When a vacuum interrupter breaks 20 kA, its contacts throw off metal vapour. Design the screen that catches it before it coats the ceramic tube and makes it conduct.

Heights count from the face at the tube's fixed end on which the end cap sits. The alumina tube is 120 mm long between its two such faces, with a collar 1 mm high beyond each to centre the cap, and a bore of 78 mm. A ridge inside it narrows the bore to 72 mm from 40 to 48 mm, with 45° flanks. The screen goes in from the fixed end and is carried by this ridge alone.

The contacts are 50 mm in diameter and part between 39 and 49 mm. A bellows cover of 54 mm on the moving stem begins at 71 mm when open and 61 mm when closed. Sharp edges must keep away from the ceramic.

Everything is joined in our vacuum furnace at about 800 °C and must then hold its vacuum for life. We make 4,500 interrupters a year.

The screen runs from 12 to 84 mm, so it overlaps the open gap by 27 mm on one side and 35 mm on the other. Its wall stays at least 9 mm from the contacts.

It is 75.6 mm outside at the fixed end and 70.8 mm beyond a 45° shoulder. The shoulder lands on the ridge's flank, which sets its place and gives the braze a seat. The flank must be metallised for this, since common brazes don't wet bare alumina.

Copper grows more than alumina: 73 mm × 10 × 10⁻⁶ × 780 K = 0.6 mm on the diameter at brazing heat. The narrow part therefore has 0.6 mm of play all round in the ridge. On cooling, the soft 1 mm wall yields instead of cracking the ceramic. Oxygen-free copper doesn't spoil the vacuum with gas.

Both rims turn inward, away from the ceramic. That leaves each opening narrower than the body, so the sheet is spun over a mandrel that comes apart.

The model, in CadQuery:

```python
"""Arc shield."""

import math
import cadquery as cq


def polar(radius, angle, centre=(0, 0)):
    return (centre[0] + radius * math.cos(math.radians(angle)), centre[1] + radius * math.sin(math.radians(angle)))


def heading(a, b):
    return math.degrees(math.atan2(b[1] - a[1], b[0] - a[0]))


ENVELOPE_R = 45
ENVELOPE_RIDGE = (36, 44)


def outline(points):
    """A closed sketch through (u, v) or (u, v, corner radius)."""
    flat = [p[:2] for p in points]
    sketch = cq.Sketch().polygon([*flat, flat[0]])
    for point in points:
        if len(point) == 3:
            corner = cq.selectors.NearestToPointSelector((*point[:2], 0))
            sketch = sketch.reset().vertices(corner).fillet(point[2])
    return sketch.reset()


def folded(points, t, radius):
    """Section of a bent sheet: one face runs through the points, the metal lies to its left."""
    ways = [heading(a, b) for a, b in zip(points, points[1:])]
    face, back = [points[0]], [polar(t, ways[0] + 90, points[0])]
    for point, before, after in zip(points[1:], ways, ways[1:]):
        bend = (after - before + 180) % 360 - 180
        face.append((*point, radius + t * (bend > 0)))
        back.append((*polar(t / math.cos(math.radians(bend / 2)), before + bend / 2 + 90, point), radius + t * (bend < 0)))
    return outline([*face, points[-1], polar(t, ways[-1] + 90, points[-1]), *back[::-1]])


SHIELD_T, SHIELD_PLAY, SHIELD_STEP = 1, 0.6, 2.4
SHIELD_R, SHIELD_SEAT = ENVELOPE_RIDGE[0] - SHIELD_PLAY, ENVELOPE_RIDGE[1] - 4 + SHIELD_PLAY
SHIELD_LINE = [(ENVELOPE_R - 16, 12), (SHIELD_R + SHIELD_STEP, 12), (SHIELD_R + SHIELD_STEP, SHIELD_SEAT - SHIELD_STEP),
               (SHIELD_R, SHIELD_SEAT), (SHIELD_R, 78), (SHIELD_R - 2, 84)]


def make_arc_shield():
    """Of soft copper; it passes the ridge with play, and its shoulder is brazed to the ridge's flank. Both rims turn in, away from the ceramic."""
    return (
        cq.Workplane("XZ")
        .placeSketch(folded(SHIELD_LINE, SHIELD_T, 3))
        .revolve(360, (0, 0, 0), (0, 1, 0))
    )


result = make_arc_shield()
```
